Job: collect the torque of three planet gears in the first stage of a wheel drive and pass it to the next stage's sun gear, on the same axis.

The planets turn on 10 mm ground pins at a radius of 27 mm, 120° apart, all on one side. Each planet's middle is 7.15 mm from your face. The pins must sit tight. The sun gear has 15 teeth of module 1, 20°, shifted out by 0.15. The end that enters your piece has its tips turned down to 16 mm, and the full teeth behind it, 17.3 mm across, should stop against your other face. Everything turns inside a ring gear with 91 mm between its tips. Peak torque is 37.4 N m, in both directions. Greased; 200 a year.

Peak torque puts 37.4 / 3 / 0.027 = 462 N on each pin. Since the pins stand out on one side only, their grip decides the thickness. At 8 mm the pressure at the hole's mouth is about 54 MPa, low for 42CrMo4, so a second plate across the pins' far ends isn't needed.

The disc is turned to 76 mm. That leaves 6 mm of steel outside each pin and 7.5 mm to the ring gear's tips. The three holes are reamed to 9.97 mm, a 0.03 mm press on the pins.

The sun's own teeth serve as the spline, so no separate coupling is needed. The broached bore reaches 16.1 mm across, smaller than the sun's full teeth, which therefore stop on the face. Fifteen teeth, about 1 mm deep and 8 mm long, carry 5 kN at roughly 40 MPa.

The part in build123d (millimetres):

```python
"""Planet carrier."""

import math
from build123d import *

SIDES = (1, -1)
TIGHT_FIT = 0.03
MODULE = 1
SUN_TEETH = 15
PLANET_TEETH = 39
SHIFT = 0.15
SPLINE_DEEP = 0.7
SUN_STEP_D = 16
PLANET_R, PLANET_ANGLES = MODULE * (SUN_TEETH + PLANET_TEETH) / 2, (0, 120, 240)
CARRIER_D = 76
CARRIER_T = 8
NEEDLE = (10, 14, 12)
PIN_HOLE = NEEDLE[0] - TIGHT_FIT
DOWN = (Align.CENTER, Align.CENTER, Align.MAX)


def polar(radius, angles):
    return [(radius * math.cos(math.radians(a)), radius * math.sin(math.radians(a))) for a in angles]


def at_height(points, z):
    return [(x, y, z) for x, y in points]


def rounds(*steps, bore=0):
    """Half the section of a turned piece, from steps of diameter, start and end."""
    with BuildSketch(Plane.XZ) as section:
        for d, start, end in steps:
            with Locations(((d + bore) / 4, (start + end) / 2)):
                Rectangle((d - bore) / 2, end - start)
    return section.sketch


def teeth(count, tip, root, thinner, shift, z=0):
    """An involute gear's outline, 20 degrees, with a tooth on +x; tip and root count in modules from the shifted pitch circle."""
    pitch = MODULE * count / 2
    base = pitch * math.cos(math.radians(20))
    thick = MODULE * (math.pi / 2 + 2 * shift * math.tan(math.radians(20))) - thinner
    unwound = lambda r: math.tan(math.acos(base / r)) - math.acos(base / r)
    half = lambda r: math.degrees(thick / (2 * pitch) + unwound(pitch) - unwound(max(r, base)))
    high, low = pitch + (shift + tip) * MODULE, pitch + (shift - root) * MODULE
    flank = (max(low, base), (max(low, base) + high) / 2, high)
    edges = []
    for k in range(count):
        spot = lambda r, side, k=k: Vector(*polar(r, [360 * k / count + side * half(r)])[0], z)
        edges += [Edge.make_three_point_arc(*[spot(r, side) for r in flank]) for side in SIDES]
        edges += [Edge.make_line(spot(low, side), spot(base, side)) for side in SIDES if low < base]
        edges.append(Edge.make_three_point_arc(spot(high, -1), spot(high, 0), spot(high, 1)))
        edges.append(Edge.make_three_point_arc(spot(low, 1), spot(low, 0, k + 0.5), spot(low, -1, k + 1)))
    return Face(Wire(edges))


def sun_spline():
    return teeth(SUN_TEETH, (SUN_STEP_D / MODULE - SUN_TEETH) / 2 - SHIFT + 0.05, SPLINE_DEEP, 0, SHIFT)


def drill(d, depth):
    Cylinder(d / 2, depth, align=DOWN, mode=Mode.SUBTRACT)


def circles(piece, *rims):
    """The edges round the axis that are given by diameter and height."""
    centred = [e for e in piece.edges().filter_by(GeomType.CIRCLE) if math.hypot(e.arc_center.X, e.arc_center.Y) < 0.01]
    return [e for e in centred if any(abs(2 * e.radius - d) < 0.005 and abs(e.arc_center.Z - z) < 0.005 for d, z in rims)]


def break_edges(piece, size, *rims):
    chamfer(circles(piece, *rims), size)


PLANET_HOLES = polar(PLANET_R, PLANET_ANGLES)

with BuildPart() as carrier:
    revolve(rounds((CARRIER_D, 0, CARRIER_T)), Axis.Z)
    break_edges(carrier, 0.5, (CARRIER_D, 0), (CARRIER_D, CARRIER_T))
    extrude(sun_spline(), amount=CARRIER_T, dir=(0, 0, 1), mode=Mode.SUBTRACT)
    with Locations(at_height(PLANET_HOLES, CARRIER_T)):
        drill(PIN_HOLE, CARRIER_T)

result = carrier.part
```
